Lower half of a robot vacuum cleaner's pull-out bin, which holds dust, filter and blower. x rearward, y right, z up; origin on the floor under the robot's centre.

- Bay: floor z 16, stops x 35, guides y ±96 to x 52, ±107.6 from x 63.5, ±114.6 from x 108; rear flush at radius 163.
- Inlet: y ±31, z 28–41, in front.
- Filter: 67 x 45.5 x 12.2, upright at x 67.4–79.6, centred on y −22, with 2 mm foam tape round its edge.
- Blower: centre (117, −20), feet at z 26 on radius 38 at 45, 135 and 225°. Outlet x 137.5, facing left.
- Exhaust: left rear.
- Upper half: 2 mm foam seal at z 48; 6.4 mm screw bosses end at z 55.5, at (45, 85), (45, −67), (140, 52), (108, −90).
- Lid's clip: right side, x 91, z 43.
- Contact plate: (35, −85), from z 41.6 up.
- 1.8 kPa suction, 150 g dust; 50,000 yearly.

The tub has to be a dust box, a duct and a blower mount at once. One ABS moulding, open at the top, does this with 2 mm walls that divide it into dust chamber, filter slot, blower room and exhaust. All of them draw upward with 0.6 degrees of draft.

The inlet's sill is 10 mm above the tub's floor, so dust settles below it. Lower edges have a radius of 3 mm outside and 1 mm inside: the wall stays even, and the corners are easy to wipe.

Four hollow posts take screws from below, and cups on their tops centre the upper half's bosses. The rim stops at z 47.35, which leaves the foam a gap to be squeezed in. Three bosses carry the blower's feet. Notches in the walls' upper edges let its outlet, its two wires and the contact plate through.

Four slots, 3.2 mm wide, form the lower part of the exhaust grille, with two ribs to hold foam behind them. A bead 1.3 mm high on the right wall catches the lid's clip.

CAD program (build123d, mm):

```python
"""Bin tub."""

from functools import cache
from math import atan2, cos, degrees, hypot, radians, sin, tan
from build123d import *

ADD, CUT, KEEP, ASIDE = Mode.ADD, Mode.SUBTRACT, Mode.INTERSECT, Mode.PRIVATE
DRAFT, SHUT_DRAFT, FAR = 0.6, 3, 200  # the steeper draft is for where a mould's halves shut on each other
LEAN = tan(radians(DRAFT))
SIDES = (-1, 1)


def polar(r, angle, about=(0, 0)):
    return about[0] + r * cos(radians(angle)), about[1] + r * sin(radians(angle))


PILOT, CLEAR, BOSS, HEAD_ROOM = 2.3, 3.2, 6.4, 6.2
HEIGHT = 76
WALL = 3
THIN = 2
CORNER = THIN / 2
UNDER = 13
FLOOR = UNDER + WALL
RIM = 20
TOWER_D = 10.6
THROAT_HALF = 32
THROAT_LOW = 28
THROAT_TOP = 41
BIN_LOW = FLOOR + 0.1
BIN_SEAM = 48
BIN_HALF = 114.2
BIN_R = 163.2
BIN_FRONT, BIN_NECK, BIN_SIDE, DUST_LEFT = 35, 96, 107.5, -76
SEAL_GAP = 1.3
TUB_TOP = BIN_SEAM - SEAL_GAP / 2
BIN_SCREWS, BIN_TOWER = [(45, 85), (45, -67), (140, 52), (108, -90)], 55.5
BIN_EDGE = [(BIN_FRONT, BIN_NECK), (52, BIN_NECK), (63.5, BIN_SIDE), (101, BIN_SIDE), (107.7, BIN_HALF), (FAR, BIN_HALF)]
GRILLE_FROM, GRILLE_TO, GRILLE_W, GRILLE_PITCH = -40, -22, 3.2, 5.2
GRILLE_ROWS = [28 + k * GRILLE_PITCH for k in range(4)] + [52.6 + k * GRILLE_PITCH for k in range(3)]
FILTER_FRONT, FILTER_REAR, CLEAN_LEFT, CLEAN_RIGHT = 66, 81, -58, 14  # middles of the inner walls
BLOWER = (117, -20)
BLOWER_LOW = 25.5
BLOWER_EAR = 38
EAR_Z = 28
BLOWER_EARS = [polar(BLOWER_EAR, a, BLOWER) for a in (45, 135, 225)]
OUTLET_X = 137.5
OUTLET_W = 21
LEAD_X, LEAD_DEPTH = FILTER_REAR + 9, 2.7  # the slot that the blower's two wires fill
CLIP_X = 91
BEAD_Z = 43
BEAD = 1.3
CONTACT_Y = -85
CONTACT_Z = 41.6


def outline(points, r=0):
    with BuildSketch() as sketch:
        Polygon(*points, align=None)
        if r:
            fillet(sketch.vertices(), r)
    return sketch.sketch


def rect(x0, x1, y0, y1, r=0):
    (x0, x1), (y0, y1) = sorted((x0, x1)), sorted((y0, y1))
    return outline([(x0, y0), (x1, y0), (x1, y1), (x0, y1)], r)


def rects(places, dx, dy, r=0):
    return [rect(x - dx / 2, x + dx / 2, y - dy / 2, y + dy / 2, r) for x, y in places]


def pair(x0, x1, y0, y1, r=0):
    """A rectangle on the robot's left and right."""
    return [rect(x0, x1, side * y0, side * y1, r) for side in SIDES]


def discs(places, d):
    with BuildSketch() as sketch:
        with Locations(*places):
            Circle(d / 2)
    return sketch.sketch


def bar(a, b, width, round_ends=False):
    with BuildSketch() as sketch:
        length, angle = hypot(b[0] - a[0], b[1] - a[1]), degrees(atan2(b[1] - a[1], b[0] - a[0]))
        with Locations(((a[0] + b[0]) / 2, (a[1] + b[1]) / 2)):
            if round_ends:
                SlotCenterToCenter(length, width, rotation=angle)
            else:
                Rectangle(length, width, rotation=angle)
    return sketch.sketch


def slots(places, d, slip):
    """Rounds that are drawn out by slip each way, toward the origin and from it."""
    if not slip:
        return discs(places, d)
    return [bar(*[polar(side * slip, degrees(atan2(y, x)), (x, y)) for side in SIDES], d, True) for x, y in places]


def grown(sketch, by, r=0):
    with BuildSketch() as result:
        add(sketch)
        offset(amount=by, kind=Kind.INTERSECTION)
        if r:
            fillet(result.vertices(), r)
    return result.sketch


def pad(sketches, z0, z1, draft=DRAFT, mode=ADD, on=Plane.XY):
    """Extrudes from z0, where the sketches have their size, to z1, toward which their sides lean in by the draft."""
    way, start, solids = on.z_dir * (1 if z1 > z0 else -1), on.offset(z0), []
    for sketch in sketches if isinstance(sketches, list) else [sketches]:
        for face in (start * sketch).faces():
            solid = extrude(face, abs(z1 - z0), dir=way, mode=ASIDE).solid()
            if draft:
                flanks = [f for f in solid.faces() if abs(f.normal_at().dot(way)) < 0.5]
                solid = solid.draft(flanks, Plane(start.origin, z_dir=way), draft)
            solids.append(solid)
    if mode != ASIDE:
        add(solids, mode=mode)
    return solids


def cut(sketches, z0, z1, draft=0, on=Plane.XY):
    return pad(sketches, z0, z1, draft, CUT, on)


def level(shape, z):
    """The edges that lie at one height."""
    return [edge for edge in shape.edges() if all(abs((edge @ k).Z - z) < 0.001 for k in (0, 0.5, 1))]


def roots(part, places, z):
    """The circles in which round posts stand on a face."""
    circles = [edge for edge in level(part, z) if edge.is_closed and edge.geom_type == GeomType.CIRCLE]
    return [edge for edge in circles if any((edge.arc_center - (*at, z)).length < 0.01 for at in places)]


def drill(places, d, z0, z1, on=Plane.XY):
    return cut(discs(places, d), z0, z1, on=on)


def turned(profile, at=(0, 0), mode=ADD, rounds=()):
    """Revolves a profile (r, z) about an upright axis; rounds: (number of a corner, radius)."""
    with BuildSketch(Plane.XZ) as section:
        Polygon(*profile, align=None)
        for corner, radius in rounds:
            fillet(section.vertices().sort_by_distance((*profile[corner], 0))[0], radius)
    solid = Pos(*at) * revolve(section.sketch, Axis.Z, mode=ASIDE)
    if mode != ASIDE:
        add(solid, mode=mode)
    return solid


def bore(places, d, z0, z1, lead_in=0.3):
    """Holes from z0 to z1, with a lead-in at z0."""
    hole = [(0, z0), (d / 2 + lead_in, z0), (d / 2, z0 + (lead_in if z1 > z0 else -lead_in)), (d / 2, z1), (0, z1)]
    add([turned(hole, place, ASIDE) for place in places], mode=CUT)


def slot_bore(places, d, slip, z0, z1, lead_in):
    """Holes or slots from z0 to z1, with a lead-in at z0."""
    if not slip:
        return bore(places, d, z0, z1, lead_in)
    cut(slots(places, d, slip), z0, z1)
    cut(slots(places, d, slip), z0 + (lead_in if z1 > z0 else -lead_in), z0, -45)


def bosses(places, z0, z1, d=BOSS, pilot=PILOT, depth=8.5):
    """Screw bosses from z0 to z1, where they are d across, with a pilot hole and its lead-in."""
    way = 1 if z1 > z0 else -1
    pad(discs(places, d), z1, z0, -DRAFT)
    r, taper, bottom = pilot / 2, depth / 2 * LEAN, z1 - way * depth
    hole = [(0, z1), (r + 0.35, z1), (r + taper, z1 - way * 0.35), (r - taper, bottom), (0, bottom)]
    add([turned(hole, place, ASIDE) for place in places], mode=CUT)


def towers(places, z0, z1, cups=False, slip=0):
    """Hollow posts that take a screw from below, with its head just under their top. A cup there centres the other piece's boss.
    With slip, post, hole and cup are oblong."""
    pad(slots(places, TOWER_D, slip), z0 + 1, z1 + 2 * cups)
    cut(slots(places, HEAD_ROOM, slip), z1 - THIN, z0 - 1, -DRAFT)
    cut(slots(places, CLEAR, slip), z1 - THIN, z1)
    if cups:
        slot_bore(places, BOSS + 0.25, slip, z1 + 2, z1, 0.6)


def throat_window():
    return rect(-THROAT_HALF + 1, THROAT_HALF - 1, THROAT_LOW, THROAT_TOP, 2)


def bin_outline():
    return outline([(x, -y) for x, y in BIN_EDGE] + BIN_EDGE[::-1])


def bin_rooms(wall, filter_wall=True):
    """Dust chamber (0.6 litres together with the upper half), exhaust chamber, filter slot and blower room, as they are at the seam."""
    mid = [(BIN_FRONT + 1, BIN_NECK - 1)] + [(x + lead, y - 1) for (x, y), lead in zip(BIN_EDGE[1:], (0.4, 0.4, 0.4, 0.4, 0))]
    partition = [(BIN_FRONT + 1, DUST_LEFT), (FILTER_REAR, DUST_LEFT), (FILTER_REAR, CLEAN_LEFT)]
    dust = partition + [(FILTER_FRONT, CLEAN_LEFT), (FILTER_FRONT, CLEAN_RIGHT), (FAR, CLEAN_RIGHT)] + mid[::-1]
    exhaust = [(x, -y) for x, y in mid] + [(FAR, CLEAN_LEFT)] + partition[::-1]
    ends = (FILTER_FRONT, FILTER_REAR, FAR) if filter_wall else (FILTER_FRONT, FAR)
    rooms = [outline(dust), outline(exhaust)] + [rect(a, b, CLEAN_LEFT, CLEAN_RIGHT) for a, b in zip(ends, ends[1:])]
    return [grown(room, -wall / 2) for room in rooms]


def grille_slots():
    y0, y1 = (BIN_R * sin(radians(a)) for a in (GRILLE_FROM, GRILLE_TO))
    with BuildPart() as grille:
        pad([bar((y0 + GRILLE_W / 2, z), (y1 - GRILLE_W / 2, z), GRILLE_W, True) for z in GRILLE_ROWS], 100, BIN_R + 2, 0, on=Plane.YZ)
        drill([(0, 0)], 2 * (BIN_R - THIN - 0.8), 0, HEIGHT)
    return grille.part


def grille_panel():
    """The shallow recess in which the slots lie."""
    y0, y1 = (BIN_R * sin(radians(a)) for a in (GRILLE_FROM, GRILLE_TO))
    with BuildPart() as panel:
        pad(rect(y0 - 1, y1 + 1.2, GRILLE_ROWS[0] - 3.4, GRILLE_ROWS[-1] + 3), 100, BIN_R + 2, 0, on=Plane.YZ)
        r = BIN_R - 0.5
        turned([(0, 0), (r - BIN_SEAM * LEAN, 0), (r, BIN_SEAM), (r - (HEIGHT - BIN_SEAM) * LEAN, HEIGHT), (0, HEIGHT)], mode=CUT)
    return panel.part


def contact_notch():
    return pad(rects([(BIN_FRONT + 1, CONTACT_Y)], 4, 10), CONTACT_Z, TUB_TOP, -SHUT_DRAFT, ASIDE)


@cache
def make_bin_tub():
    floor, foot = BIN_LOW + THIN, BIN_R - (TUB_TOP - RIM) * LEAN
    with BuildPart() as rooms:
        pad(bin_rooms(THIN), TUB_TOP, floor)
        turned([(0, floor), (foot - 8, floor), (foot - THIN, RIM + 1.2), (BIN_R - THIN, TUB_TOP), (0, TUB_TOP)], mode=KEEP)
        fillet(rooms.edges() - level(rooms, TUB_TOP), CORNER)
    with BuildPart() as tub:
        pad(bin_outline(), TUB_TOP, BIN_LOW)
        fillet(level(tub, BIN_LOW), CORNER + THIN)
        turned([(0, BIN_LOW), (foot - 7.5, BIN_LOW), (foot, RIM), (BIN_R, TUB_TOP), (0, TUB_TOP)], mode=KEEP)
        add(rooms.part, mode=CUT)
        add([grille_slots(), grille_panel()], mode=CUT)
        # Ways for the air and the blower's lead, seats, posts for the top and the bead of the lid's clip
        cut(throat_window(), BIN_FRONT - 1, BIN_FRONT + 3, on=Plane.YZ)
        cut(rect(FILTER_FRONT - 3, FILTER_REAR + 3, CLEAN_LEFT + 5, CLEAN_RIGHT - 5), TUB_TOP, floor + 4, DRAFT)
        cut(rects([(OUTLET_X, CLEAN_LEFT)], OUTLET_W - 5, 6), TUB_TOP, BLOWER_LOW + 2.5, DRAFT)
        cut(rects([(LEAD_X, CLEAN_LEFT)], 1.5, 6), TUB_TOP, TUB_TOP - LEAD_DEPTH, DRAFT)
        add(contact_notch(), mode=CUT)
        bosses(BLOWER_EARS, floor, EAR_Z - 2, depth=8.4)
        towers(BIN_SCREWS, BIN_LOW, BIN_TOWER, cups=True)
        fillet(roots(tub, BLOWER_EARS + BIN_SCREWS, floor), CORNER)
        exhaust = (GRILLE_FROM + GRILLE_TO) / 2 - 1
        pad([Rot(0, 0, exhaust) * r for r in pair(BIN_R - 12.2, BIN_R - 8.2, 13, 14.8)], floor, BIN_SEAM - 6)
        bead = [(BIN_SIDE - 1, BEAD_Z), (BIN_SIDE + BEAD, BEAD_Z), (BIN_SIDE + BEAD, BEAD_Z + 0.5), (BIN_SIDE - 0.1, BEAD_Z + 3.8), (BIN_SIDE - 1, BEAD_Z + 3.8)]
        pad(outline(bead), CLIP_X - 3.5, CLIP_X + 3.5, 0, on=Plane.YZ)
    return tub.part


result = make_bin_tub()
```
